This part takes 55 A from the end of a hot resistance coil to a bolted connection, and is itself held on an insulated column. Datum: the column's axis and this part's underside; y points to the rear, x away from the coil.

- Column: an insulator's spigot, 24.5 mm across and 6 mm high, centres the part. It enters a recess 4 mm deep in the next insulator without touching its floor. Clamping faces reach out to 37 mm diameter.
- Coil end: flat ribbon, 7.94 x 3 mm, to be welded. Its outer face is upright at x = -37 mm; it crosses y = 63, z = 12.5 mm at 35° to the horizontal.
- M6 bolts at (-10, -38) and (10, -58) mm; spare 9 mm holes at (-10, -58) and (10, -38).
- A link's web stands at y = -70.5 mm; stay behind it.
- A cable may pull with 45 N at the front bolt.
- 10,000 a year.

The two jobs lie on opposite sides of the column, so the plate is a long one: a 40 mm wide bolt pad in front, the clamped ring in the middle, and a tapering arm behind that ends in an upright ear.

I stamp it from 3.04 mm stainless 430, which can be welded to the coil and bears the heat there. The die also bends the ear. Nickel plating keeps the bolted joint sound, while ear and arm stay bare for the weld.

The thickness lets the 6 mm spigot reach 3 mm into the recess above, short of its 4 mm floor. The hole is 25.5 mm, loose on the spigot. A 45 N pull at the front bolt bends the pad with 45 × 39.5 / 61.6 = 29 MPa at the clamp's edge.

The ear is 14 mm wide and 22 mm high and stands 0.08 mm from the ribbon. Its arm has 43 mm², or 1.3 A/mm². The front edge, at y = -68 mm, stays 2.5 mm behind the link.

CAD program (build123d, mm):

```python
"""Right terminal plate."""

from math import cos, radians
from build123d import *

CORNER = 2
PLATE = 3.04  # thickness of the sheet
ROD_X = 147
SPIGOT_HOLE = 25.5
TURNS, PITCH, COIL_R = 17, 13, 36
RIBBON_T = 3
TAIL_ANGLE = 55
EAR_W, EAR_H, WELD_GAP = 14, 22, 0.08
PAD, HOLE_PITCH = 40, 20
BOLT_HOLE, SPARE_HOLE = 6.6, 9  # M6 bolts on one diagonal, spare holes on the other
PAD_Y = -48
PLATE_BACK = 10
COIL_ANGLE = 360 * TURNS - 2 * TAIL_ANGLE
COIL_L = PITCH * COIL_ANGLE / 360
EAR_X, EAR_Y = ROD_X - (COIL_L + RIBBON_T + PLATE) / 2 - WELD_GAP, round(COIL_R / cos(radians(TAIL_ANGLE)))  # from the column's axis
BOLT_HOLES = [(s * HOLE_PITCH / 2, -s * HOLE_PITCH / 2, BOLT_HOLE) for s in (-1, 1)]
PAD_HOLES = BOLT_HOLES + [(dx, -dy, SPARE_HOLE) for dx, dy, _ in BOLT_HOLES]


def pad_holes(x, y, plane=Plane.XY, pattern=PAD_HOLES):
    """The holes of a bolted connection."""
    with BuildSketch(plane) as holes:
        for dx, dy, d in pattern:
            with Locations((x + dx, y + dy)):
                Circle(d / 2)
    return holes.sketch


def terminal_outline(side):
    front, back = PAD_Y - PAD / 2, EAR_Y + EAR_W / 2
    return [(side * x, y) for x, y in [(-PAD / 2, back), (-PAD / 2, front), (PAD / 2, front), (PAD / 2, PLATE_BACK), (EAR_W - PAD / 2, back)]]


side = 1

with BuildPart() as plate:
    with BuildSketch() as flat:
        Polygon(*terminal_outline(side)[::side], align=None)
        fillet(flat.vertices().group_by(Axis.Y)[0], CORNER)
        Circle(SPIGOT_HOLE / 2, mode=Mode.SUBTRACT)
        add(pad_holes(0, PAD_Y), mode=Mode.SUBTRACT)
    extrude(amount=PLATE)
    with BuildSketch(Plane.XZ.offset(-EAR_Y)):
        with BuildLine():
            FilletPolyline((-side * PAD / 2, PLATE / 2), (-side * EAR_X, PLATE / 2), (-side * EAR_X, EAR_H), radius=1.5 * PLATE)
        trace(line_width=PLATE)
    extrude(amount=EAR_W / 2, both=True)

result = plate.part
```
